Please design the piece that carries a front arm at each end of an aircraft's cross beam. The frame is welded 6061; 6 pieces a year.

Take the centre of the mouth as datum, with the axis running inboard from it. The cross beam, a 76.2 mm square tube, meets this axis 190 mm in, at 34° to it. The plane of the two axes slopes at 45°.

Two square blocks, 63.2 mm across and 24 long, hold the arm, centred 14 and 136 mm in, and are bonded with epoxy. Their 8.2 mm cross holes run square to that sloping plane; an M8 bolt passes through the inner one. A 25.4 mm square brace is welded to the upper rear side, 32 mm in.

Flight load: 1.6 kN straight up at the arm's end, which lies 1,227 mm outboard and 370 mm forward of the corner with the beam.

The weld at the corner decides this part. The lever there is 1.28 m, so 1.6 kN makes 2.05 kN m, and because the tube lies on a 45° slope it bends towards an edge. With 76.2 mm square tube and a 6.35 mm wall, each axis has a section modulus of 38,200 mm³, and the edge sees about 75 MPa. Welded 6061 yields at about 110 beside a seam, so it holds.

The same wall leaves 63.5 mm inside, a close epoxy fit round the 63.2 mm blocks.

The tube is sawn from stock, 190 mm along its axis. The inner end is mitred at 17°, half of the 34° turn, so it meets an equally mitred beam of the same outside size face to face. The mouth is square.

Two pairs of 8.2 mm holes, 14 and 136 mm from the mouth, pass through the faces parallel to the sloping plane. The brace's face stays whole.

CAD program (build123d, mm):

```python
"""Front stub. The origin is the corner with the cross beam; x runs out along the axis to the mouth at 190, z square to the sloping plane, and the brace's face looks to -y."""

import functools
import math
from collections import namedtuple
from build123d import *

SKIN = 1
BOND = 0.2
LINER = SKIN + BOND  # depth of the panels that lap inside the others
TAIL_Y = 825
COLLAR_DEPTH = 38
FRONT_ROOT = Vector(472, -400, 352)
FRONT_SPLAY = 34
FRONT_DROOP = 45
REAR_ROOT = Vector(574, 450, 1208)
REAR_RISE = 10
BEAM, STUB, POST, STRUT = (76.2, 50.8, 3.175), (76.2, 76.2, 6.35), (50.8, 50.8, 1.6), (25.4, 25.4, 2.381)  # box tubes
SIDE_POST, RISER, CROSS_BEAM = (*BEAM[:2], 4.763), (*POST[:2], 4.763), (*STUB[:2], 9.525)  # the same with thicker walls
UPPER_POST, ROOF_BOW = (*BEAM[:2], 2.381), (*BEAM[:2], 1.6)  # and with thinner ones
LIGHTENING = {  # rows of holes clear of the seams: first station, count, diameter in the flat faces, and between them in the other two
    "floor beam": (160, 5, 50, 25), "bilge post": (81, 3, 44, 25), "side post": (265, 4, 44, 25), "upper post": (105, 4, 44, 25), "roof bow": (110, 7, 44, 0),
    "cross beam": (143, 5, 40, 40)}
LIGHTENING_PITCH = 70
FLOOR_Z, RAIL_X, RAIL_FRONT, RAIL_REAR = 258, 235, -400, 725
RING_FOOT_X, RING_X, RING_BILGE_Z, RING_TOP_X, RING_TOP_Z = 300, 470, 470, 320, 1620
FRONT_STUB_L, REAR_STUB_L = 190, 160
SOCKET_AT = (14, 136)
NOSE_RAIL_L, NOSE_RAIL_RISE, FOOTBOARD, FOOTBOARD_T, FOOTBOARD_PITCH = 320, 22, (500, 315), 9, 240
STRUT_X, STRUT_Z = 448, (670, 1090)
BRACE_X = 435  # between the packs and the skin
CABLE_HOLE, CABLE_LANE_X, VENT = 40, 203, 5
PLATE = 3.04
FOOT_Y = 690
TRAY_BOLT_Y = (-262, 220)
STEP_BOLT_Y = (525, 645)
GATE = (50.8, 50.8, 2.381)
GATE_Z = 1027
GATE_END = 462
GATE_MITRE = 30
GATE_PIN = (10, 70)
LOCK_X = 444
LOCK_PIN = 10
SHOULDER_X = 70
MAST_Y = 75
Bore = namedtuple("Bore", "at along d depth tap pitch", defaults=(0, 0))  # tap: the length of a thread of diameter d, coarse unless it has a pitch
Member = namedtuple("Member", "place length section mitres bevels holes")
PITCH = {3: 0.5, 4: 0.7, 5: 0.8, 6: 1, 8: 1.25, 10: 1.5}
X, Y, Z = Vector(1, 0, 0), Vector(0, 1, 0), Vector(0, 0, 1)
SIDES = (1, -1)


def sin(degrees):
    return math.sin(math.radians(degrees))


def cos(degrees):
    return math.cos(math.radians(degrees))


def tan(degrees):
    return math.tan(math.radians(degrees))


def polar(radius, angle, z=0):
    return Vector(radius * cos(angle), radius * sin(angle), z)


def sided(v, side):
    return Vector(v.X * side, v.Y, v.Z)


def point(place, *p):
    return (place * Location(Vector(*p))).position


def way(place, *d):
    return point(place, *d) - place.position


def facing(at, z_dir, x_dir=None):
    return Plane(origin=at, x_dir=x_dir, z_dir=z_dir).location


def drill(holes):
    """Cuts holes in the piece that is being built; a tapped one goes on at its core size."""
    tools = []
    for h in holes:
        axis = Plane(origin=h.at, z_dir=h.along)
        tool = Solid.make_cylinder(h.d / 2, h.tap or h.depth, axis)
        tools.append(tool + Solid.make_cylinder(round(h.d - (h.pitch or PITCH[h.d]), 1) / 2, h.depth, axis) if 0 < h.tap < h.depth else tool)
    if tools:
        add(tools, mode=Mode.SUBTRACT)


FRONT_WAY = Vector(cos(FRONT_SPLAY), -sin(FRONT_SPLAY) * cos(FRONT_DROOP), -sin(FRONT_SPLAY) * sin(FRONT_DROOP))
REAR_WAY = Vector(cos(REAR_RISE), 0, sin(REAR_RISE))
ROOTS = {"front": (FRONT_ROOT, FRONT_WAY), "rear": (REAR_ROOT, REAR_WAY)}
DOOR_FRAME_Y = TAIL_Y - LINER - PLATE


def stub_end(end, side):
    """The mouth of an arm's socket; z points out along the arm."""
    root, out = (sided(v, side) for v in ROOTS[end])
    return facing(root - out * COLLAR_DEPTH, out, Z.cross(out))


def socket_places(end, side):
    """The two blocks that carry an arm: z along the arm, x along the cross bolt."""
    mouth = stub_end(end, side)
    out = way(mouth, Z)
    return [facing(mouth.position - out * back, out, X.cross(out)) for back in SOCKET_AT]


RING_Y, RAIL_Z = REAR_ROOT.Y, FLOOR_Z - BEAM[0] / 2
RING_FACES = (RING_Y - BEAM[1] / 2, RING_Y + BEAM[1] / 2)
RAIL_UNDER = FLOOR_Z - BEAM[0]
BOW = FRONT_ROOT - FRONT_WAY * (COLLAR_DEPTH + FRONT_STUB_L)
BOW_FACE = X.cross(FRONT_WAY).normalized()  # looks back and down
ROOF_BEAM_Z = RING_TOP_Z - (BEAM[0] + POST[0]) / 2
NOSE_RAIL = Pos(0, RAIL_FRONT, FLOOR_Z - BEAM[2]) * Rot(-NOSE_RAIL_RISE, 0, 0) * Pos(0, 0, -STRUT[0] / 2)
NOSE_RAIL_X = RAIL_X - (BEAM[1] - STRUT[1]) / 2 + BEAM[2]  # laps inside the keel rail's wall
FOOTBOARD_PLACE = NOSE_RAIL * Pos(0, FOOTBOARD[1] / 2 - NOSE_RAIL_L, STRUT[0] / 2)
FOOTBOARD_HOLES = [Bore((a * NOSE_RAIL_X, b * FOOTBOARD_PITCH / 2, 0), Z, 5.2, FOOTBOARD_T + 3) for a in SIDES for b in SIDES]
GATE_Y, GATE_TOP, GATE_UNDER = RING_FACES[1] + GATE[0] / 2, GATE_Z + GATE[1] / 2, GATE_Z - GATE[1] / 2


def lightening_holes(section, first, count, flat_d, other_d):
    w, h, _ = section
    stations = [first + k * LIGHTENING_PITCH for k in range(count)]
    return [*(Bore((x, 0, h / 2), -Z, flat_d, h + 2) for x in stations),
            *(Bore((x - LIGHTENING_PITCH / 2, w / 2, 0), -Y, other_d, w + 10) for x in stations[1:] if other_d)]


def member(start, end, flat, section, cuts=(None, None), holes=(), lightened=None):
    """A box tube from start to end with two faces square to flat; cuts: the normals of its end faces. A tube without holes has a vent for welding."""
    start, end = Vector(start), Vector(end)
    place, length = facing(start, flat, end - start), (end - start).length
    back = place.inverse()
    normals = [way(back, n or end - start) for n in cuts]
    own = [Bore(point(back, h.at), way(back, h.along), h.d, h.depth) for h in holes] + (lightening_holes(section, *lightened) if lightened else [])
    mitres, bevels = ([math.degrees(math.atan(-n.dot(across) / n.X)) for n in normals] for across in (Y, Z))
    return Member(place, length, section, mitres, bevels, own or [Bore((length / 2, 0, section[1] / 2), -Z, VENT, 8)])


def mitre(a, b, c):
    return (b - a).normalized() + (c - b).normalized()


def side_brace(side):
    """From the rear stub down to the front one, at the slope of the bow: it holds the ring up against the pull of the shoulder straps."""
    top = Vector(side * BRACE_X, RING_Y - STUB[1] / 2, REAR_ROOT.Z - (REAR_ROOT.X - BRACE_X) * tan(REAR_RISE))
    rising, stub_back = X.cross(BOW_FACE), sided(FRONT_WAY.cross(BOW_FACE), side)
    length = ((top - sided(BOW, side)).dot(stub_back) - STUB[0] / 2) / rising.dot(stub_back)
    return member(top - rising * length, top, X * side, STRUT, (stub_back, Y))


@functools.cache
def members(side=1):
    foot, bilge, top = (Vector(side * x, RING_Y, z) for x, z in ((RING_FOOT_X, RAIL_Z), (RING_X, RING_BILGE_Z), (RING_TOP_X, RING_TOP_Z)))
    rear, front, bow = stub_end("rear", side), stub_end("front", side), sided(BOW, side)
    stub_up = Vector(-side * sin(REAR_RISE), 0, cos(REAR_RISE))
    on_axis = Vector(side * RING_X, RING_Y, REAR_ROOT.Z - (REAR_ROOT.X - RING_X) * tan(REAR_RISE))
    under_stub = on_axis - Z * (STUB[0] / 2 / cos(REAR_RISE))
    over_stub = under_stub + stub_up * STUB[0]
    at_foot, at_bilge, at_top = mitre(sided(foot, 0), foot, bilge), mitre(foot, bilge, under_stub), mitre(over_stub, top, sided(top, 0))
    at_bow = mitre(sided(bow, 0), bow, front.position)
    bow_under = BOW_FACE.cross(X)
    riser = Vector(side * RAIL_X, BOW.Y, BOW.Z) + bow_under * STUB[0] / 2
    x, flat = side * RAIL_X, Y * side
    cross_bolts = {end: [Bore(point(p, 40, 0, 0), -way(p, X), 8.2, 84) for p in socket_places(end, side)] for end in ROOTS}
    tray_bolts, step_bolts = ([hole for y in ys for hole in (Bore((x, y, FLOOR_Z), -Z, 9, 10), Bore((x, y, RAIL_UNDER), Z, 16, 12))] for ys in (TRAY_BOLT_Y, STEP_BOLT_Y))
    cable_holes = [Bore(Vector(s * CABLE_LANE_X, BOW.Y, BOW.Z) + BOW_FACE * 40, -BOW_FACE, CABLE_HOLE, 25) for s in SIDES]
    mast_holes = [Bore((0, MAST_Y, ROOF_BEAM_Z + 27), -Z, 32, 66), Bore((27, MAST_Y, ROOF_BEAM_Z), -X, 6.2, 58)]
    board_screws = [Bore(point(FOOTBOARD_PLACE, h.at), way(NOSE_RAIL, -Z), 4.1, 8) for h in FOOTBOARD_HOLES if h.at[0] * side > 0]
    gate_holes = [Bore((-RING_X, GATE_Y, GATE_TOP), -Z, GATE_PIN[0] + 0.1, GATE[1] + 5), Bore((LOCK_X, GATE_Y, GATE_UNDER), Z, LOCK_PIN + 0.5, 8),
                  *(hole for s in SIDES for hole in (Bore((s * SHOULDER_X, GATE_Y, GATE_TOP), -Z, 8.5, 8), Bore((s * SHOULDER_X, GATE_Y, GATE_UNDER), Z, 21, 12)))]
    return {
        "floor beam": member(sided(foot, -1), foot, flat, BEAM, (sided(at_foot, -1), at_foot), lightened=LIGHTENING["floor beam"]),
        "bilge post": member(foot, bilge, flat, BEAM, (at_foot, at_bilge), lightened=LIGHTENING["bilge post"]),
        "side post": member(bilge, under_stub, flat, SIDE_POST, (at_bilge, stub_up), lightened=LIGHTENING["side post"]),
        "rear stub": member(point(rear, 0, 0, -REAR_STUB_L), rear.position, flat, STUB, holes=cross_bolts["rear"]),
        "upper post": member(over_stub, top, flat, UPPER_POST, (stub_up, at_top), lightened=LIGHTENING["upper post"]),
        "roof bow": member(sided(top, -1), top, flat, ROOF_BOW, (sided(at_top, -1), at_top), lightened=LIGHTENING["roof bow"]),
        "roof beam": member((0, MAST_Y - 35, ROOF_BEAM_Z), (0, RING_FACES[1], ROOF_BEAM_Z), X, POST, holes=mast_holes),
        "cross beam": member(sided(bow, -1), bow, BOW_FACE * side, CROSS_BEAM, (sided(at_bow, -1), at_bow), cable_holes, LIGHTENING["cross beam"]),
        "front stub": member(bow, front.position, BOW_FACE * side, STUB, (at_bow, None), cross_bolts["front"]),
        "left side brace": side_brace(1),
        "right side brace": side_brace(-1),
        "riser": member((x, riser.Y, FLOOR_Z), riser, X, RISER, (None, bow_under)),
        "keel rail": member((x, RAIL_FRONT, RAIL_Z), (x, RING_FACES[0], RAIL_Z), X, BEAM, holes=tray_bolts),
        "tail rail": member((x, RING_FACES[1], RAIL_Z), (x, RAIL_REAR, RAIL_Z), X, BEAM, holes=[*step_bolts, Bore((x, FOOT_Y, RAIL_UNDER), Z, 32, BEAM[0] + 4)]),
        "nose rail": member(*(point(NOSE_RAIL, side * NOSE_RAIL_X, y, 0) for y in (100, -NOSE_RAIL_L)), X, STRUT, holes=board_screws),
        "door strut": member((side * STRUT_X, RING_FACES[1], 0), (side * STRUT_X, DOOR_FRAME_Y, 0), X, STRUT),
        "hinge post": member(*((-STRUT_X, DOOR_FRAME_Y - STRUT[0] / 2, z + s * STRUT[0] / 2) for z, s in zip(STRUT_Z, SIDES)), X, STRUT),
        "harness beam": member((-RING_X - GATE[0] / 2 * tan(GATE_MITRE), GATE_Y, GATE_Z), (GATE_END, GATE_Y, GATE_Z), Z, GATE, (polar(1, GATE_MITRE), None), gate_holes),
    }


name = "front stub"

m = members()[name]
w, h, wall = m.section
with BuildPart() as tube:
    with BuildSketch(Plane.YZ.offset(-w)):
        Rectangle(w, h)
        Rectangle(w - 2 * wall, h - 2 * wall, mode=Mode.SUBTRACT)
    extrude(amount=m.length + 2 * w)
    for x, across, up, keep in zip((0, m.length), m.mitres, m.bevels, (Keep.TOP, Keep.BOTTOM)):
        split(bisect_by=Plane((x, 0, 0), z_dir=(1, -tan(across), -tan(up))), keep=keep)
    drill(m.holes)

result = tube.part
```
